Needed: a removable screen over the service opening in a mower's rear wall. Mechanics change a spin-on oil filter through the opening, and the engine bay breathes through it.

Measured in mm from the opening's centre:
- Opening: 82 wide, 118 high, in a flat 3 mm steel wall.
- M6 threads in the wall: 27 to each side, 72 above and below.
- An oil cooler's flange begins 51 to the right. The tub's side ends 52 to the left.
- Free air area: 40 cm² or more.
- Keep out sticks and fingers. Expect knocks from branches, rain and mud.
- It comes off for each filter change with one hand tool.
- Yearly need: 300.

A flat plate does all of this, so the grille is laser-cut from 2 mm DC01 and coated, with no folds.

It is 96 wide and 164 high. The width laps the opening by 7 mm a side and still stays 3 mm off the cooler's flange. The height is set by the screws, which lie above and below the opening because there is no room beside it. Four 6.6 mm holes take M6 screws.

Eight level slots, 72 × 8 mm at a pitch of 14, give 8 × 5.6 = 45 cm² of air. The bars between them are 6 mm wide. The slots have round ends and the plate has 6 mm corners, so there are no sharp points for the hand that pulls it off.

CAD program (CadQuery, mm):

```python
"""Rear grille.

x points rearward from the wall's outer face, y to the right from the mower's middle, z up from the ground.
The opening's centre is at y = -193, z = 231.
"""

import cadquery as cq

CLEAR = {4: 4.5, 6: 6.6, 8: 9, 10: 11, 12: 13.5}  # ISO 273 clearance holes
PANEL_T = 2
REAR_OPENING, REAR_GRILLE_SCREWS = ((-234, -152), (172, 290)), [(y, z) for y in (-220, -166) for z in (159, 303)]  # to the oil filter

(left, right), (low, high) = REAR_OPENING
centre = (0, (left + right) / 2, (low + high) / 2)

screen = (
    cq.Workplane("YZ", origin=centre)
    .rect(right - left + 14, high - low + 46)
    .extrude(PANEL_T)
    .edges("|X")
    .fillet(6)
)
slots = cq.Workplane("YZ", origin=centre).rarray(1, 14, 1, 8).slot2D(72, 8).extrude(PANEL_T)  # cooling air
holes = cq.Workplane("YZ").pushPoints(REAR_GRILLE_SCREWS).circle(CLEAR[6] / 2).extrude(PANEL_T)

result = screen.cut(slots).cut(holes)
```
